- Job: the solid tyre of a driven wheel on an indoor service robot.
- It carries 250 N, drives with up to 114 N at the tread and runs at up to 3 m/s, on floors that may be wet from mopping.
- It sits on a steel ring 58 mm long. The ring is 83 mm across at its ends and 78 mm across over the middle 29 mm, with a 5 mm long ramp on each side of that waist.
- A cover lies on each end of the ring, with a rim 88 mm across and 3 mm thick. The covers are removed for service; the tyre isn't.
- The wheel arch takes 120 mm across.
- Motor heat reaches the ring, so the hold on it can't rely on a tight fit alone.
- 20,000 a year.

Natural rubber is moulded and vulcanised straight onto the ring. The bond hardly notices the drive: 6 N m over the ring's surface is about 10 kPa of shear. The waist also locks the rubber against sideways loads.

The tyre is 105 mm across, which leaves about 12 mm of rubber between the waist and the groove floors to soften door sills. It is 64 mm wide, the ring plus both cover rims, so the covers end flush with its sidewalls. Their openings are 88.2 mm across, 0.1 mm clear all round.

The crown falls from the middle to 97 mm at the shoulders, which are rounded to 2 mm. Twenty-two pairs of chevrons, 2.4 mm wide and 1 mm deep, run out to the sidewalls and give water a way out. Two ring grooves flank a plain centre rib.

CAD program (build123d, mm):

```python
"""Tyre."""

from build123d import *

TYRE_D, TYRE_W = 105, 64
SHOULDER_D, SHOULDER_R = 97, 2
TREAD_DEPTH = 1
RING_GROOVE_W, RING_GROOVE_AT = 3, 5
SEAM_W, SEAM_H = 0.5, 0.2  # mould line on the centre rib
CHEVRONS, CHEVRON_W = 22, 2.4
CHEVRON_KNEE, CHEVRON_TIP, CHEVRON_SWEEP = 19, 11, 5
CHEVRON_ANGLE = -58  # where one chevron stands
FLANGE_GAP = 0.1  # between the sidewall and a cover's rim
FLANGE_D, FLANGE_T = 88, 3
RING_D, RING_L = 83, TYRE_W - 2 * FLANGE_T
BED_D, BED_L, BED_RAMP = 78, 29, 5  # the tyre is keyed into this bed


def outline(*corners):
    """A flat face through corners (x, y), or (x, y, radius) where they are rounded."""
    with BuildSketch() as face:
        with BuildLine():
            Polyline(*[corner[:2] for corner in corners], close=True)
        make_face()
        for x, y, radius in (corner for corner in corners if len(corner) == 3):
            fillet(face.vertices().sort_by_distance((x, y, 0))[0], radius)
    return face.sketch


def section(*corners):
    """Half of a round piece's section, through corners (radius, z)."""
    return Plane.XZ * outline(*corners)


def crown(below=0):
    """The tyre's section out to its tread, or to so far below it."""
    top, edge = TYRE_D / 2 - SEAM_H - below, SHOULDER_D / 2 - below
    with BuildSketch(Plane.XZ) as face:
        with BuildLine():
            ThreePointArc((edge, -TYRE_W / 2), (top, 0), (edge, TYRE_W / 2))
            Polyline((edge, TYRE_W / 2), (0, TYRE_W / 2), (0, -TYRE_W / 2), (edge, -TYRE_W / 2))
        make_face()
        fillet(face.vertices().group_by(Axis.X)[-1], SHOULDER_R)
    return face.sketch


def tyre_bed():
    """The outside of the rotor ring, from one end to the other."""
    half = [(BED_D / 2, BED_L / 2), (RING_D / 2, BED_L / 2 + BED_RAMP), (RING_D / 2, RING_L / 2)]
    return [(r, -z) for r, z in reversed(half)] + half


def chevron_pair():
    """The cutter for one mirrored pair of tread grooves."""
    with BuildPart() as pair:
        with BuildSketch(Plane.YZ.offset(RING_D / 2)):
            with BuildLine():
                Polyline((0, TYRE_W / 2 + CHEVRON_W), (0, CHEVRON_KNEE), (CHEVRON_SWEEP, CHEVRON_TIP))
                offset(amount=CHEVRON_W / 2)
            make_face()
            mirror(about=Plane.XZ)
        extrude(amount=TYRE_D - RING_D)
    return pair.part


top, rim, pair = TYRE_D / 2, FLANGE_D / 2 + FLANGE_GAP, chevron_pair()
with BuildPart() as tyre:
    revolve(crown(), Axis.Z)
    with PolarLocations(0, CHEVRONS, CHEVRON_ANGLE):
        add(pair, mode=Mode.SUBTRACT)
    revolve(crown(TREAD_DEPTH), Axis.Z)  # the carcass is the floor of the chevrons
    with BuildSketch(Plane.XZ):
        with Locations((top - SEAM_H, 0)):
            Rectangle(2 * SEAM_H, SEAM_W)
    revolve(axis=Axis.Z)
    with BuildSketch(Plane.XZ):
        with Locations((top, RING_GROOVE_AT), (top, -RING_GROOVE_AT)):
            RectangleRounded(2 * (TREAD_DEPTH + SEAM_H), RING_GROOVE_W, TREAD_DEPTH / 2)
    revolve(axis=Axis.Z, mode=Mode.SUBTRACT)
    revolve(section((0, -TYRE_W), (rim, -TYRE_W), (rim, -RING_L / 2), *tyre_bed(), (rim, RING_L / 2), (rim, TYRE_W), (0, TYRE_W)), Axis.Z, mode=Mode.SUBTRACT)

result = tyre.part
```
